A drop-down oven door turns on two M6 shoulder screws, each held by a plate that reaches forward from the casing. Behind the pivot, a 6 thick rail inside the casing begins at 45 and offers a flat side to weld to, up to 16 above pivot height. On the way, at 41, the plate passes a slot in the front frame that reaches 14 below the pivot and well above it. The door's lug bears on the screw 4 outside the plate's face. With someone pulling down 200 N on the open door, each pivot takes 730 N fore and aft and 260 N vertically. Two per oven make 600 a year.

The plate is a short cantilever, loaded in its plane and a little out of it. I make it 6 thick and 24 high in 304, laser-cut, with the pivot hole drilled and tapped M6. Six of thread equals the screw's diameter.

At the rail's edge, 260 N x 45 mm bends it upright: 11.7 Nm on 576 mm³ is 20 MPa. The 730 N acts 7 from the plate's middle: 5.1 Nm on 144 mm³ is 35 MPa. With 5 MPa of direct load the sum is 60 MPa, well under yield.

The plate is 111 long. It starts 12 ahead of the pivot and laps the rail by 54, which gives long welds. It reaches 12 above and below the pivot, so it clears the slot's lower end by 2. Corner radii of 11 make its front end almost round, so the door can turn closely about it.

The part in CadQuery (millimetres):

```python
"""Pivot cheek. y runs rearward from the face of the door's glass, z up from the oven's underside; the pivot is at y = 31, z = 44."""

import cadquery as cq

PLATE = 6
FRONT = 72  # face of the front frame
PIVOT_Y = 31
DROP_Z = 44


def side_plate(outline, holes, radius=2):
    """A plate that stands along the side of the casing."""
    plate = (
        cq.Workplane("YZ")
        .polyline(outline)
        .close()
        .extrude(PLATE / 2, both=True)
        .edges("|X")
        .fillet(radius)
    )
    for d, y, z in holes:
        plate = plate.cut(
            cq.Workplane("YZ").moveTo(y, z).circle(d / 2).extrude(PLATE, both=True)
        )
    return plate


y, z = (PIVOT_Y - 12, FRONT + 58), (DROP_Z - 12, DROP_Z + 12)

result = side_plate([(y[0], z[0]), (y[1], z[0]), (y[1], z[1]), (y[0], z[1])], [(6, PIVOT_Y, DROP_Z)], 11)
```
